- Design the outline and holes of a small quadcopter's only circuit board; the circuit is laid out separately.
- Datum: mid-aircraft, nose −y, board underside z 0, mm.
- Shells grip it between faces 0.6 apart, round Ø1 pins at (±9.45, ±9.45).
- Room: 19 × 21 in the body; diagonal channels 4.2 wide, ending 16.2 from the middle; tail opening 9.6 wide.
- Motor leads arrive in pairs, 2.2 apart, on the diagonals 15 from the middle.
- Headlight: Ø3.8 flange, rear face y −9.7, axis z 0.85; its legs lie on the board.
- Cell leads, Ø0.7, rise at (±4.6, 8.2); antenna wire, Ø0.5 over its insulation, at (8.2, −3.6).
- At the tail: switch below, 6.7 wide, to y 13; charge socket above, 4 wide, mouth y 13. The switch knob reaches y 14.5 and must stay proud.
- Dry indoor use, 200,000 yearly.

Leads arrive at four corners, so the board goes to them. Four diagonal arms, 3.8 mm wide, reach 16 mm from the middle and give each pair of leads a place to be soldered without a splice.

The material is FR4, routed to shape, and 0.6 mm thick to fill the grip between the shells. The main field is 18.4 × 19.8 mm. Four 1.2 mm holes fit over the pins with 0.1 mm clearance all round.

A tail 9.2 mm wide runs to y 13.6. It carries switch and socket, and leaves the knob 0.9 mm proud. At the nose, a notch 4.4 mm wide ends at y −9.3 and so clears the headlight's flange by 0.4 mm.

The cell leads get 0.8 mm holes, and the antenna's stripped end a 0.5 mm hole. Corners inside and out are rounded at 0.6 mm, apart from the two at the notch's mouth.

The model, in CadQuery:

```python
"""Flight board."""

import math
import cadquery as cq

MOTOR_PITCH = 37
FIT, PLAY = 0.2, 0.1  # clearance of moulded pieces; of close seats and of bought parts
ARM = MOTOR_PITCH / math.sqrt(2)  # from the middle to a motor's axis
POST_AT = 12.8
PIN_D = 1
BOARD_THICKNESS, BOARD_WIDTH, BOARD_LENGTH = 0.6, 18.4, 19.8
BOARD_ARM_WIDTH, BOARD_ARM_REACH, BOARD_CORNER = 3.8, 16, 0.6
BOARD_TAIL, BOARD_NOTCH = (9.2, 13.6), (4.4, -9.3)  # width, y of the end
CELL_PAD_X = 4.6
CELL_PAD_Y = 8.2
CELL_LEAD_D = 0.7
ANTENNA_FOOT = (8.2, -3.6)
ANTENNA_HOLE_D = 0.5


def board_outline():
    outline = cq.Workplane("XY").rect(BOARD_WIDTH, BOARD_LENGTH).extrude(BOARD_THICKNESS)
    arm = cq.Workplane("XY").rect(2 * BOARD_ARM_REACH, BOARD_ARM_WIDTH).extrude(BOARD_THICKNESS)
    for angle in (45, -45):
        outline = outline.union(arm.rotate((0, 0, 0), (0, 0, 1), angle))
    tail = cq.Workplane("XY").box(*BOARD_TAIL, BOARD_THICKNESS, centered=(True, False, False))
    outline = outline.union(tail).edges("|Z").fillet(BOARD_CORNER)
    # the notch is rounded inside, its mouth stays sharp
    notch = (
        cq.Workplane("XY")
        .box(BOARD_NOTCH[0], 3, BOARD_THICKNESS, centered=(True, False, False))
        .edges("|Z and >Y")
        .fillet(BOARD_CORNER)
        .translate((0, BOARD_NOTCH[1] - 3, 0))
    )
    return outline.cut(notch)


board = (
    board_outline()
    .faces(">Z")
    .workplane(origin=(0, 0, 0))
    .polarArray(ARM - POST_AT, 45, 360, 4)
    .hole(PIN_D + FIT)
    .pushPoints([(-CELL_PAD_X, CELL_PAD_Y), (CELL_PAD_X, CELL_PAD_Y)])
    .hole(CELL_LEAD_D + PLAY)
    .pushPoints([ANTENNA_FOOT])
    .hole(ANTENNA_HOLE_D)
)

result = board
```
